This wheel takes the motor's drive in a small servo and passes it to a brass pinion on the same axis. Heights are from the pinion's foot, which rests on a fixed socket 3.2 mm across.

- Driver: ten teeth, module 0.2, 20°, profile shift +0.5, tip diameter 2.56 mm, 6.4 mm away, spanning −1.1 to 0.15. The reduction is 5.4:1.
- Brass pinion to be carried: ten teeth, module 0.25, tip diameter 3.25 mm, with a groove 2.5 mm across from 0.2 to 0.7. It runs on a 1.5 mm pin. It may neither turn nor slide in the wheel.
- Room: floor at −1.1, another gear's underside at 1.0, radius 5.7 mm.

Torque reaches 13 mN·m at stall and speed 3,890 rpm, in grease. One per servo, 50,000 servos a year.

Acetal runs quietly and wears well against a brass driver, and the load is light: 13 mN·m at a 5.4 mm radius is 2.4 N on the teeth. The wheel is injection moulded round the brass pinion. The resin fills the pinion's tooth gaps, which carry the torque, and its groove, which stops sliding both ways. No separate joint is needed.

The 54 teeth have a 1.0 mm face and an 11.0 mm tip diameter. The fixed socket rises into the wheel, so the hub is hollow below, 3.6 mm across, and clears the socket by 0.2 mm a side. Above the socket it closes round the pinion for 0.8 mm, at 5.4 mm across, and stays 0.2 mm under the next gear.

A shallow recess in the underside, 0.2 mm deep, keeps the gate marks off the floor.

The part in build123d (millimetres):

```python
"""First wheel. It is moulded round the foot of the brass pinion, whose teeth and groove key it.

z = 0 is the wheel's underside, 0.9 below the pinion's foot. Heights in the tables below count from the servo's base, where the pinion's foot is at 16.0.
"""

import math
from collections import namedtuple
from build123d import *

ROOT_R = 0.3  # inside corners of the mouldings
GATE_DEPTH = 0.2
Mesh = namedtuple("Mesh", "module pinion wheel centres shift pinion_d wheel_d backlash z0 z1")  # the pinion's shift; tip diameters; the wheel's faces
FIRST = Mesh(0.2, 10, 54, 6.4, 0.5, 2.56, 11.0, 0.03, 15.1, 16.1)
SECOND = Mesh(0.25, 10, 45, 7.0, 0.6, 3.25, 11.75, 0.025, 17.0, 18.5)
THIRD = Mesh(0.4, 9, 26, SECOND.centres, 0.12, 4.6, 10.8, 0.02, 22.75, 25.5)
LAST = Mesh(0.5, 11, 23, 8.8, 0.6, 7.0, 12.45, 0.025, 18.7, 22.55)
PRESSURE_ANGLE, ROOT_CLEARANCE = 20, 0.2  # the clearance in modules
OUTPUT_X = 6.0
CENTRE_X = OUTPUT_X - LAST.centres
Pin = namedtuple("Pin", "x d length foot seat socket_d gear_top")
CENTRE_PIN = Pin(CENTRE_X, 1.5, 13.5, 14.35, 16.0, 3.2, THIRD.z1)
PIN_PLAY = 0.02
HUB_D = 5.4
HUB_T = 0.8
HUB_PLAY = 0.4
GROOVE_D, GROOVE_W, GROOVE_Z = 2.5, 0.5, 0.2  # round the first pinion, above its foot
PINION_LEAD = 0.1
LEAD_IN = 0.3
UP = (Align.CENTER, Align.CENTER, Align.MIN)


def level(z):
    return Plane.XY.offset(z)


def turned(outline):
    """A solid of revolution about z from (radius, z) corners."""
    with BuildPart() as solid:
        with BuildSketch(Plane.XZ):
            Polygon(*outline, align=None)
        revolve(axis=Axis.Z)
    return solid.part


def bore(d, mouth, floor, lead=LEAD_IN):
    """The room of a hole from its mouth to its floor, with a lead-in."""
    way = math.copysign(lead, floor - mouth)
    return turned([(0, mouth), (d / 2 + lead, mouth), (d / 2, mouth + way), (d / 2, floor), (0, floor)])


def post(d, foot, tip, draft=1):
    """A round boss, d across at its tip."""
    flare = abs(tip - foot) * math.tan(math.radians(draft))
    return turned([(0, foot), (d / 2 + flare, foot), (d / 2, tip), (0, tip)])


def rings(part, z, within):
    """The round edges at height z whose diameter is under this one."""
    return [edge for edge in part.edges().filter_by(GeomType.CIRCLE) if edge.is_closed and abs(edge.center().Z - z) < 1e-3 and 2 * edge.radius < within]


def polar(r, angle):
    return r * math.cos(angle), r * math.sin(angle)


def involute(angle):
    return math.tan(angle) - angle


def teeth(mesh, count, shift, tip_d, mate_d, first):
    """An involute gear outline whose roots are single arcs, tangent to both flanks; its first tooth points at this angle."""
    alpha, pitch, tip = math.radians(PRESSURE_ANGLE), 2 * math.pi / count, tip_d / 2
    base, mate_base = (mesh.module * z / 2 * math.cos(alpha) for z in (count, mesh.pinion + mesh.wheel - count))

    def lean(radius):
        return math.acos(min(base / radius, 1))

    def half(radius):
        thick = math.pi / 2 + 2 * shift * math.tan(alpha) - mesh.backlash / mesh.module / 2
        return thick / count + involute(alpha) - involute(lean(radius))

    def root(radius):
        gap = pitch / 2 - half(radius)
        return radius * (math.cos(gap) - math.sin(gap) * (1 - math.sin(gap + lean(radius))) / math.cos(gap + lean(radius)))

    # The flank ends at the mate's deepest contact with the centres at their closest, or lower if the mate's tip needs the room
    action = math.sqrt((mesh.centres - PIN_PLAY) ** 2 - (base + mate_base) ** 2)
    foot = math.hypot(base, max(action - math.sqrt(mate_d**2 / 4 - mate_base**2), 0))
    while root(foot) > mesh.centres - mate_d / 2 - ROOT_CLEARANCE * mesh.module:
        foot -= mesh.module / 100
    flank = [foot + (tip - foot) * k / 7 for k in range(8)]
    with BuildLine() as tooth:
        for side in (-1, 1):
            Spline(*[polar(q, side * half(q)) for q in flank], tangents=[polar(1, side * (half(q) - lean(q))) for q in (foot, tip)])
        Line(polar(tip, -half(tip)), polar(tip, half(tip)))
        ThreePointArc(polar(foot, half(foot)), polar(root(foot), pitch / 2), polar(foot, pitch - half(foot)))
    with BuildSketch() as outline:
        make_face([edge.rotate(Axis.Z, first + 360 * k / count) for k in range(count) for edge in tooth.edges()])
    return outline.sketch


def pinion_teeth(mesh, toward):
    """A tooth points toward the mate."""
    return teeth(mesh, mesh.pinion, mesh.shift, mesh.pinion_d, mesh.wheel_d, toward)


def wheel_teeth(mesh, toward):
    """A gap points toward the mate. The wheel takes the shift that the centres leave."""
    alpha, count = math.radians(PRESSURE_ANGLE), mesh.pinion + mesh.wheel
    working = math.acos(mesh.module * count / 2 * math.cos(alpha) / mesh.centres)
    shift = (involute(working) - involute(alpha)) * count / (2 * math.tan(alpha)) - mesh.shift
    return teeth(mesh, mesh.wheel, shift, mesh.wheel_d, mesh.pinion_d, toward + 180 / mesh.wheel)


def make_first_pinion():
    """The wheel's hub fills the groove in its teeth, and so can't slide either way."""
    length = LAST.z0 - CENTRE_PIN.seat
    with BuildPart() as pinion:
        extrude(pinion_teeth(SECOND, 180), amount=length)
        with BuildSketch(level(GROOVE_Z)):
            Circle(SECOND.pinion_d)
            Circle(GROOVE_D / 2, mode=Mode.SUBTRACT)
        extrude(amount=GROOVE_W, mode=Mode.SUBTRACT)
        add(bore(CENTRE_PIN.d + PIN_PLAY, 0, length, PINION_LEAD), mode=Mode.SUBTRACT)
    return pinion.part


def first_wheel_body():
    """The wheel with a hollow hub over the pin's socket, and a shallow recess for its gates."""
    face, seat = FIRST.z1 - FIRST.z0, CENTRE_PIN.seat - FIRST.z0
    with BuildPart() as wheel:
        extrude(wheel_teeth(FIRST, 180), amount=face)
        add(post(HUB_D, 0, seat + HUB_T))
        fillet(rings(wheel.part, face, HUB_D + 1), ROOT_R)
        add(post(CENTRE_PIN.socket_d + HUB_PLAY, 0, seat), mode=Mode.SUBTRACT)
        add(post(FIRST.wheel_d - 2.5, 0, GATE_DEPTH, 30), mode=Mode.SUBTRACT)
    return wheel.part


with BuildPart() as wheel:
    add(first_wheel_body())
    with Locations((0, 0, CENTRE_PIN.seat - FIRST.z0)):
        add(make_first_pinion(), mode=Mode.SUBTRACT)
        Cylinder(CENTRE_PIN.d / 2 + 2 * PINION_LEAD, HUB_T, align=UP, mode=Mode.SUBTRACT)

result = wheel.part
```
